A patrol robot's electronics lie under an opening in its deck. Design the cover, with the middle of the opening as datum, x to the robot's left and y rearward.

- Opening: 254 x 561 mm. The hull is 300 mm wide, and a camera pedestal begins at y -303.5.
- Foam lies on the deck's rim. M4 threaded posts hold the cover 2.5 mm above it: x ±138.5 at y -292, -128.3, 35.5, 203.5 and 292, and x 0 at y ±292.
- A service socket with a 22 mm thread goes through at x -88, y 111.5. Round it a threaded neck is fixed from below by three M3 screws on a 39 mm circle, one of them toward +x.
- Grain is wiped off the top by hand, so nothing may catch it at the edges.
- An arch 138 mm deep stands over the cover, with its middle at y 119.5. The posts at y 35.5 and 203.5 lie 15 mm before and behind it. It comes off before the cover.
- One person lifts the cover off.
- 30 a year.

The posts carry the cover at twelve points, so a flat plate is enough, with no bent edge. I cut it from 5052-H32 aluminium, 300 x 607 mm, which laps the opening by 23 mm all round. It weighs about 1.2 kg.

The wiped top calls for sunk screw heads, and they settle the thickness. An M4 head 8.96 mm across goes 2.2 mm deep over a 4.5 mm hole, so 2.5 mm of plate just holds it.

The outline and the socket's holes come off the laser: 22.3 mm for the thread and three of 3.4 mm for the neck. The twelve screw holes are drilled and countersunk afterwards. The corners are rounded to 2 mm and the plate is powder coated.

The model, in CadQuery:

```python
"""Lid. The origin lies on the floor under the robot's drive axles: the middle of the opening is at y 160.5, and the deck's rim at z 480."""

import cadquery as cq

SIDES = (-1, 1)  # right, left
CLEAR = {3: 3.4, 4: 4.5, 5: 5.5, 6: 6.6, 8: 8.5}
SUNK_D = 8.96
HULL_HALF = 150
DECK_Z = 485
LID_T = 2.5
BROW_Y = -143
TAIL_Y, TAIL_BEVEL = 483, 17
LID_REAR = TAIL_Y - TAIL_BEVEL - 2
LID_EDGE, LID_BESIDE_ARCH = 11.5, 15
ARCH_Y, ARCH_DEEP = 280, 138
CAP_X = -88
CAP_Y = 272
NECK_PCD = 39
PANEL_HOLE = 22.3  # 22 mm panel devices

LID_FORE, LID_AFT = BROW_Y + LID_EDGE, LID_REAR - LID_EDGE
LID_AT_ARCH = [ARCH_Y + k * (ARCH_DEEP / 2 + LID_BESIDE_ARCH) for k in SIDES]
LID_ROWS = (LID_FORE, (LID_FORE + LID_AT_ARCH[0]) / 2, *LID_AT_ARCH, LID_AFT)
LID_SCREWS = [(k * (HULL_HALF - LID_EDGE), y) for k in SIDES for y in LID_ROWS] + [(0, y) for y in (LID_FORE, LID_AFT)]

result = (
    cq.Workplane("XY", origin=(0, (BROW_Y + LID_REAR) / 2, DECK_Z))
    .rect(2 * HULL_HALF, LID_REAR - BROW_Y)
    .extrude(-LID_T)
    .edges("|Z")
    .fillet(2)
    .faces(">Z")
    .workplane(origin=(CAP_X, CAP_Y, DECK_Z))
    .hole(PANEL_HOLE)
    .polarArray(NECK_PCD / 2, 0, 360, 3)
    .hole(CLEAR[3])
    .faces(">Z")
    .workplane(origin=(0, 0, DECK_Z))
    .pushPoints(LID_SCREWS)
    .cskHole(CLEAR[4], SUNK_D, 90, depth=4)
)
```
